A small air cylinder is closed at its front by this part, which also guides the rod and stops the piston. Heights are from the face that the retaining circlip bears on; minus is into the cylinder.
- Seat in the body: 19 mm diameter down to a shoulder at -1.7, then a 16 mm bore.
- Circlip lugs reach in to 11.8 diameter. The body's front face is at +2.6, and nothing may pass it.
- Rod: 7.96 diameter, greased, up to 500 mm/s.
- Rod seal 8 x 11 x 2; static O-ring 14.2 x 1.
- An air drilling opens into the bore from -4.95 to -6.45 and must stay open.
- The piston's 11 mm boss must stop at -5.6, with 201 N behind it.
- Pressure up to 1.33 MPa, proof 1.5 MPa.
- 50,000 a year.

I turn it from 6061 bar, with the bore, the spigot and both seal grooves in one chucking so that they are concentric. Hard anodising gives the greased rod a wearing surface without a bush.

The bore is cut to 8.05. The coating closes it to about 8.025, which leaves 0.065 mm of play. A 10 mm nose, 2.3 long, passes inside the circlip's lugs and brings the bore to 7.9 mm, as guide length is scarce here.

The flange is 1.65 thick in a room of 1.7, so the circlip always finds its groove. The 15.9 spigot centres the part. Its 14.4 groove squeezes the O-ring to 0.8, or 20%. The spigot ends at -4.7, just before the air drilling. From there a 14 mm step runs on to the stop face at -5.6 and lets the air past.

The part in build123d (millimetres):

```python
"""Collar."""

from build123d import *

LEAD = 0.3  # lead-in chamfer
EDGE = 0.15  # broken edge of small turned pieces
BORE = 16
SEAT_D, SEAT_DEPTH = 19, 4.3  # takes the collar's flange
RING_GROOVE_W = 1.1
RING_LIP = 1.5
COLLAR_AT = RING_LIP + RING_GROOVE_W
ROD_BORE = 8
COLLAR_BORE = 8.05  # 8.025 once hard anodised, which leaves the rod 0.065 of play
COLLAR_FLANGE_D, COLLAR_D = SEAT_D - 0.15, BORE - 0.1  # the spigot centres it; both leave room for the anodising
COLLAR_FLANGE = SEAT_DEPTH - COLLAR_AT - 0.05  # so that the ring always finds its groove
COLLAR_LENGTH = 5.6
COLLAR_NOSE_D, COLLAR_NOSE = 10, 2.3
COLLAR_RELIEF_D, COLLAR_RELIEF = 14, 0.9  # lets the front port's air in
TUBE_GROOVE_D, TUBE_GROOVE_W, TUBE_GROOVE_AT = 14.4, 1.3, 2.6
ROD_GROOVE_D, ROD_GROOVE_W, ROD_GROOVE_AT = 11, 2.5, 1
ROD_D = ROD_BORE - 0.04


def revolved(*section, mode=Mode.ADD):
    """Turns a half section, given as (diameter, z), about Z."""
    with BuildSketch(Plane.XZ) as half:
        Polygon(*[(d / 2, z) for d, z in section], align=None)
    revolve(half.sketch, Axis.Z, mode=mode)


def turned(*contour, mode=Mode.ADD):
    """All that lies between a contour and the axis."""
    revolved((0, contour[0][1]), *contour, (0, contour[-1][1]), mode=mode)


def groove(floor_d, rim_d, z, width):
    """A ring groove from z upward."""
    revolved((floor_d, z), (rim_d, z), (rim_d, z + width), (floor_d, z + width), mode=Mode.SUBTRACT)


COLLAR_SPIGOT_END = COLLAR_RELIEF - COLLAR_LENGTH
COLLAR_NOSE_SIDE = [(COLLAR_NOSE_D - 2 * LEAD, COLLAR_NOSE), (COLLAR_NOSE_D, COLLAR_NOSE - LEAD), (COLLAR_NOSE_D, 0), (COLLAR_FLANGE_D - 2 * EDGE, 0), (COLLAR_FLANGE_D, -EDGE)]
COLLAR_AIR_SIDE = [(COLLAR_RELIEF_D - 2 * LEAD, -COLLAR_LENGTH), (COLLAR_RELIEF_D, LEAD - COLLAR_LENGTH), (COLLAR_RELIEF_D, COLLAR_SPIGOT_END), (COLLAR_D - 2 * LEAD, COLLAR_SPIGOT_END),
                   (COLLAR_D, COLLAR_SPIGOT_END + LEAD), (COLLAR_D, -COLLAR_FLANGE), (COLLAR_FLANGE_D, -COLLAR_FLANGE)]

with BuildPart() as collar:
    turned(*COLLAR_NOSE_SIDE, *reversed(COLLAR_AIR_SIDE))
    turned((COLLAR_BORE + 2 * EDGE, COLLAR_NOSE), (COLLAR_BORE, COLLAR_NOSE - EDGE), (COLLAR_BORE, LEAD - COLLAR_LENGTH), (COLLAR_BORE + 2 * LEAD, -COLLAR_LENGTH), mode=Mode.SUBTRACT)
    groove(TUBE_GROOVE_D, BORE, -TUBE_GROOVE_AT - TUBE_GROOVE_W, TUBE_GROOVE_W)
    groove(ROD_GROOVE_D, ROD_D, -ROD_GROOVE_AT - ROD_GROOVE_W, ROD_GROOVE_W)

result = collar.part
```
